- Job: a cross frame that keeps the shape of a drone's tapering rear hull and ends an equipment shelf.
- Datum: centreline, at the height of the hull's side edges.
- Hull at this frame, outside: 92 mm half width at the datum, belly 145 mm below, crown 40 mm above. The skin is 1.8 mm thick.
- Two longerons, 14 wide and 6 thick, run through at datum height against the skin.
- A 4 mm shelf butts against the front face, its underside 88 mm below the datum. It carries 0.7 kg.
- A hatch ends over the frame. Within 60 mm of the centre its sponge strip needs 2 mm under the skin.
- The hatch's hook, 40 wide, swings in at the crown and ends 7 mm below the surface.
- Leads pass 38 to 46 mm below the datum, up to 42 mm off centre.
- The belly rises toward the tail by about 9°, and its nearest drain lies ahead of the frame.
- Fuel vapour and damp; 30 a year.

Light loads and a precise outline suit laser-cut birch plywood, 6 mm thick and varnished. The edge is cut square, and follows the inside of the skin at the aft face with 0.15 mm left for glue. The hull widens forward, so at the front face the gap grows to about 0.7 mm at the sides and 1.1 mm at the belly, and the glue must be a gap-filling one.

One opening, about 123 by 84 mm with 30 mm corners, lets the leads through and saves weight. Its sill lies 73 mm below the datum, above the shelf, so the shelf's whole end meets solid wood.

The ring stays closed across the top, because an open frame would let the hull's sides spread under the hatch. That rail gives up 2 mm for the sponge strip, which it then backs. A notch 44 mm wide and 11 mm deep leaves the hook room to swing, with 16 mm of rail below it.

Side notches 6.3 mm high take the longerons, with about 16 mm of wood between them and the opening.

Damp that runs down the belly from the tail would stand against the plywood if the frame's foot were solid. A notch on the centreline of its lower edge, 10 mm wide and 6 mm high, lets it through to the drain ahead, and is kept free of glue.

CAD program (CadQuery, mm):

```python
"""Frame 6, drawn with x across and y up. The brief's datum lies at y = 528 (CREASE); z runs forward from the aft face."""

import math
import cadquery as cq

BOND = 0.15
PLY = 6
CREASE, BELLY = 528, 335
HULL = [
    (-975, 70, 406, 476, 539, 2.1, 58),
    (-960, 87, 395, 482, 544, 2.2, 62),
    (-930, 104, 383, 491, 551, 2.3, 62),
    (-880, 118, 366, 503, 558, 2.3, 54),
    (-810, 126, 347, 515, 565, 2.3, 38),
    (-730, 131, 337, 525, 571, 2.4, 22),
    (-660, 133, BELLY, CREASE, 575, 2.45, 14),
    (-400, 134, BELLY, CREASE, 589, 2.5, 14),
    (-225, 134, BELLY, CREASE, 596, 2.55, 14),
    (-150, 134, BELLY, CREASE, 610, 2.6, 14),
    (-50, 134, BELLY, CREASE, 616, 2.6, 14),
    (100, 134, BELLY, CREASE, 611, 2.6, 14),
    (400, 134, BELLY, CREASE, 599, 2.6, 14),
    (720, 123, BELLY, CREASE, 587, 2.6, 14),
    (840, 114, 346, CREASE, 581, 2.6, 14),
    (1300, 75, 414, CREASE, 558, 2.6, 14),
    (1590, 49, 457, CREASE, 543, 2.6, 14),
    (1630, 44, 474, CREASE, 540, 2.6, 14),
    (1660, 38, 502, CREASE, 538, 2.6, 14),
]
SIDE_SLOPE = 0.06  # lean of the sides, up and down from the crease
CROWN_SPOTS = (0, 0.08, 0.17, 0.28, 0.42, 0.6, 0.8)  # points of the crown's curve, as shares of its length
WALL = 1.8
REAR_HATCH = [(84, 660), (52, 1100)]
TONGUE_W = 40
SEAL_LAP = 7.5
SEAL_T = 2
FRAME_Y = 1097  # front face
CRUTCH_W = 14


def hull_row(y):
    """The sizes at y, on curves through the rows of HULL that never overshoot them."""
    k = min(max(sum(row[0] <= y for row in HULL) - 1, 0), len(HULL) - 2)
    rate = lambda i: [(b - a) / (HULL[i + 1][0] - HULL[i][0]) for a, b in zip(HULL[i], HULL[i + 1])]
    slope = lambda i: [2 * p * q / (p + q) if p * q > 0 else 0 for p, q in zip(rate(max(i - 1, 0)), rate(min(i, len(HULL) - 2)))]
    h = HULL[k + 1][0] - HULL[k][0]
    t = (y - HULL[k][0]) / h
    return [(1 + 2 * t) * (1 - t) ** 2 * a + t * (1 - t) ** 2 * h * p + t * t * (3 - 2 * t) * b + t * t * (t - 1) * h * q
            for a, b, p, q in zip(HULL[k], HULL[k + 1], slope(k), slope(k + 1))][1:]


def hull_sizes(y, inset):
    """The same, so far inside the skin."""
    w, belly, crease, crown, n, r = hull_row(y)
    dw, db, _, dc, _, _ = [inset * math.hypot(1, b - a) for a, b in zip(hull_row(y - 0.5), hull_row(y + 0.5))]
    return w - dw, belly + db, crease, crown - dc, n, r - inset


def crown_x(y, z, inset=0):
    """Half width of the fuselage at a height."""
    w, _, crease, crown, n, _ = hull_sizes(y, inset)
    return (w - SIDE_SLOPE * abs(z - crease)) * (1 - max((z - crease) / (crown - crease), 0) ** n) ** (1 / n)


def flip(points):
    return [cq.Vector(-p.x, p.y) for p in points[::-1]]


def deck_curve(y, inset):
    """The deck's outline at y, drawn in x and y from crease to crease."""
    w, _, crease, crown, n, _ = hull_sizes(y, inset)
    rises = [math.sin(math.pi / 2 * k / 200) for k in range(201)]
    fine = [cq.Vector((w - SIDE_SLOPE * (crown - crease) * t) * (1 - t**n) ** (1 / n), crease + (crown - crease) * t) for t in rises]
    run = [0]
    for a, b in zip(fine, fine[1:]):
        run.append(run[-1] + (b - a).Length)
    half = []
    for share in CROWN_SPOTS:
        s = run[-1] * share
        i = sum(length <= s for length in run) - 1
        half.append(fine[i] + (fine[i + 1] - fine[i]) * ((s - run[i]) / (run[i + 1] - run[i])))
    ways = [cq.Vector(-SIDE_SLOPE, way) * run[-1] for way in (1, -1)]
    return cq.Workplane("XY").spline(
        [*half, fine[-1], *flip(half)],
        tangents=ways,
        parameters=[*CROWN_SPOTS, 1, *(2 - share for share in CROWN_SPOTS[::-1])],
        scale=False,
    )


def hull_section(y, inset=0):
    """The closed outline at y, deck and tub."""
    w, belly, crease, _, _, r = hull_sizes(y, inset)
    corner = cq.Vector(-w + SIDE_SLOPE * (crease - belly), belly)
    side = cq.Vector(-SIDE_SLOPE * r, r)
    bilge = [corner + side * 0.95, corner + side * 0.42, corner + cq.Vector(0.42 * r, 0), corner + cq.Vector(0.95 * r, 0)]
    far = flip(bilge)
    return (
        deck_curve(y, inset)
        .lineTo(bilge[0].x, bilge[0].y)
        .bezier(bilge)
        .lineTo(far[0].x, far[0].y)
        .bezier(far)
        .close()
    )


TONGUE_NOTCH = (TONGUE_W + 4, 11)
DRAIN_NOTCH = (10, 6)  # width, height


def seal_bed(y, half_width, depth=WALL + SEAL_T):
    """What a frame or a bow gives up under a hatch."""
    deck = deck_curve(y, depth + BOND).close().extrude(PLY)
    return cq.Workplane("XY").center(0, CREASE + 10 + 75).rect(2 * half_width + 1, 150).extrude(PLY).cut(deck)


sill = 455
notch = TONGUE_NOTCH
corner = 30

y = FRAME_Y + PLY
w, belly, _, crown, _, _ = hull_sizes(y, WALL + BOND)
inner = crown_x(y, sill) - 26
head = crown - 27

opening = (
    cq.Workplane("XY")
    .center(0, (sill + head) / 2)
    .rect(2 * inner, head - sill)
    .extrude(PLY)
    .edges("|Z")
    .fillet(corner)
)

result = (
    hull_section(y, WALL + BOND)
    .extrude(PLY)
    .cut(seal_bed(y, REAR_HATCH[1][0] + SEAL_LAP))
    .cut(opening)
    # notches for the longerons
    .pushPoints([(s * (w - CRUTCH_W + 14), CREASE) for s in (1, -1)])
    .rect(30, PLY + 2 * BOND)
    .extrude(PLY, combine="cut")
    .pushPoints([(0, crown)])
    .rect(notch[0], 2 * notch[1])
    .extrude(PLY, combine="cut")
    # way for water to the drain ahead; kept free of glue
    .pushPoints([(0, belly)])
    .rect(DRAIN_NOTCH[0], 2 * DRAIN_NOTCH[1])
    .extrude(PLY, combine="cut")
)
```
